A centrifuge rotor sits on its drive head through this sleeve. All heights are from the head's underside.

The head has a cone, 50 mm across at height 4 and 36 mm at height 26, which must stop the rotor. A guide land of 35.95 mm follows at height 34. From height 36 two sprung pawls swing out over the sleeve. Their noses have 15 degree undersides. The sleeve must fold them in on its way down, and no pull may free it afterwards.

Outside sits the aluminium rotor body: bore 68.0 mm, web from height 26 to 34, no screw holes allowed. It must stay tight at 16,000 rpm and in the autoclave at 121 °C. On top comes the hub, with a 46 mm bore and four 4.5 mm holes at 30 mm radius. It must press on the body's web.

The rotor weighs 2 kg. Sample liquid may reach the sleeve. Quantity: 3,000 a year.

The body may have no screw holes, so the sleeve takes the hub's screws in four blind M4 threads and holds the body by a shrink fit. It is turned from 303 stainless, which resists steam and spills, with its seats cut in one chucking so that the rotor runs true.

The seat is 68.1 mm, 0.1 mm over the body's bore. In the autoclave the aluminium outgrows it by 68 × 100 × 6 × 10⁻⁶ = 0.04 mm, so the joint stays tight. A flange of 38 mm radius carries the web from below. The step under the hub ends 0.2 mm below the web's top, so the hub clamps the body.

Inside, the cone seats on the head and folds the pawls in as the rotor comes down. A straight 36 mm bore then meets the guide land. The top edge is a 15 degree ramp to match the pawls. It locks while friction on the pawl's two faces is above tan 7.5° = 0.13.

A 45.98 mm spigot centres the hub.

The part in OpenSCAD (millimetres):

```openscad
// Rotor sleeve. The warmed body is shrunk on, tighter than it grows at top speed. The screws stay in steel.

$fn = 96;
eps = 0.01;

HEAD_R = 18;
SKIRT_R = 25;
CONE_LOW = 4;
CONE_TOP = 26;
LEDGE = 36;
SHRINK_FIT = 0.1;
RAMP = 15;
SLEEVE_LOW = 6;
WEB_LOW = 26;
WEB_TOP = 34;
BORE_R = 23;
SEAT_R = 34;
FLANGE_R = 38;
HUB_SCREWS = [45:90:315];
HUB_SCREW_R = 30;
HUB_TAP = 8;

function cone_r(z) = SKIRT_R - (z - CONE_LOW) * (SKIRT_R - HEAD_R) / (CONE_TOP - CONE_LOW);

function ramp_z(r) = LEDGE + (r - HEAD_R) * tan(RAMP);

SLEEVE_TOP = ramp_z(BORE_R - 1);
SLEEVE_STEP = WEB_TOP - 0.2;  // the hub clamps the body's web, not the step
SLEEVE_SEAT = SEAT_R + SHRINK_FIT / 2;

SLEEVE_BORE = [
    [cone_r(SLEEVE_LOW), SLEEVE_LOW],
    [HEAD_R, CONE_TOP],
    [HEAD_R, LEDGE]
];
SLEEVE_SPIGOT = [
    [BORE_R - 1, SLEEVE_TOP],
    [BORE_R - 0.4, SLEEVE_TOP],
    [BORE_R - 0.01, SLEEVE_TOP - 0.4],
    [BORE_R - 0.01, SLEEVE_STEP],
    [SLEEVE_SEAT - 0.4, SLEEVE_STEP],
    [SLEEVE_SEAT, SLEEVE_STEP - 0.8],
    [SLEEVE_SEAT, WEB_LOW]
];
SLEEVE_SKIRT = [
    [FLANGE_R, WEB_LOW],
    [FLANGE_R, WEB_LOW - 3.5],
    [FLANGE_R - 0.5, WEB_LOW - 4],
    [27, WEB_LOW - 4],
    [27, SLEEVE_LOW + 0.5],
    [26.5, SLEEVE_LOW]
];

difference() {
    rotate_extrude()
        polygon(concat(SLEEVE_BORE, SLEEVE_SPIGOT, SLEEVE_SKIRT));
    for (a = HUB_SCREWS)
        rotate([0, 0, a])
            translate([HUB_SCREW_R, 0, SLEEVE_STEP - HUB_TAP])
                cylinder(r = 2, h = HUB_TAP + eps);
}
```
